- Holds a flat load sensor up against the underside of a weighing deck, and protects it from overload.
- Datum: the sensor's vertical axis; z = 0 on top of the rail below.
- Sensor: 28 x 28 x 6 mm, corner radius 6, underside at z = 9.5. Only its outer 3 mm is a rigid frame, which carries the deck and sinks 0.4 mm at 100 kg. Everything inside a 22 mm square moves relative to that frame and stands on the rail through a foot.
- Deck: underside at z = 14, with a pocket 1.5 mm deep for the sensor's top and four 3.4 mm holes on a 30 mm square, screwed from above.
- Above 125 kg the load must pass to the rail without the sensor.
- Lifting the base by its deck hangs about 40 N on each plate. A foot on one corner of the deck can pull another plate up with about 280 N.
- Indoors. 20 needed a year.

The deck presses straight on the sensor's frame, so this plate only clamps, except when the base is lifted by its deck, when a foot on another corner pulls it up, or when the stops land and it carries the excess load to them. It is 42 mm square, of 3 mm 6061-T6. Blank and window are laser-cut; pocket and holes are machined in one set-up, so that they agree.

A pocket 28.2 mm square and 1 mm deep locates the sensor. The 23 mm window clears all that moves and leaves a 2.6 mm ledge under the rigid frame.

Four 4.2 mm holes on the 30 mm square take pressed-in M3 standoffs for the deck's screws. They lie 6 mm from the plate's edges, which such standoffs need, and this sets the plate's size. A plate 39 mm square would leave 4.5 mm, 1.5 mm too little, so the edges would bulge and grip them less.

Two M3 threads, 16.5 mm either side of the axis, hold the overload stops. A sensor that gives 0.4 mm at 100 kg gives 0.5 mm at 125 kg, so the stops are set 0.5 mm above the rail. Being screws, they can be set with a feeler gauge, whatever the stack's tolerances. This is done with the deck off, as it covers their sockets; the sensor is bonded into the pocket, so that the plate then keeps its height.

CAD program (CadQuery, mm):

```python
"""Sensor plate. Its pocket holds a sensor; four clinched standoffs take the deck's screws, and two tapped holes the overload stops. z = 0 is the plate's underside, 7.5 above the rail."""

import cadquery as cq

SENSOR_PITCH = 30
SENSOR_W = 28
SENSOR_R = 6
SENSOR_PLATE_W, SENSOR_PLATE_T, SENSOR_WINDOW = 42, 3, (23, 23)  # the width leaves the standoffs 6 to the edges; the window clears the sensor's tongue
PLATE_POCKET = 1
PLATE_POCKET_PLAY = 0.2
STOP_AT = 16.5
STANDOFF_D = 4.2


def sensor_pocket(play):
    return cq.Sketch().rect(SENSOR_W + play, SENSOR_W + play).vertices().fillet(SENSOR_R + play / 2).reset()


window = cq.Sketch().rect(*SENSOR_WINDOW).vertices().fillet(3).reset()

plate = (
    cq.Workplane("XY")
    .box(SENSOR_PLATE_W, SENSOR_PLATE_W, SENSOR_PLATE_T, centered=(True, True, False))
    .edges("|Z")
    .fillet(4)
    .faces(">Z")
    .workplane(origin=(0, 0, SENSOR_PLATE_T))
    .rarray(SENSOR_PITCH, SENSOR_PITCH, 2, 2)
    .hole(STANDOFF_D)
    .faces(">Z")
    .workplane(origin=(0, 0, SENSOR_PLATE_T))
    .pushPoints([(-STOP_AT, 0), (STOP_AT, 0)])
    .hole(2 * 1.5)
)
plate = plate.cut(cq.Workplane("XY").placeSketch(window).extrude(SENSOR_PLATE_T))
plate = plate.cut(
    cq.Workplane("XY", origin=(0, 0, SENSOR_PLATE_T))
    .placeSketch(sensor_pocket(PLATE_POCKET_PLAY))
    .extrude(-PLATE_POCKET)
)

result = plate
```
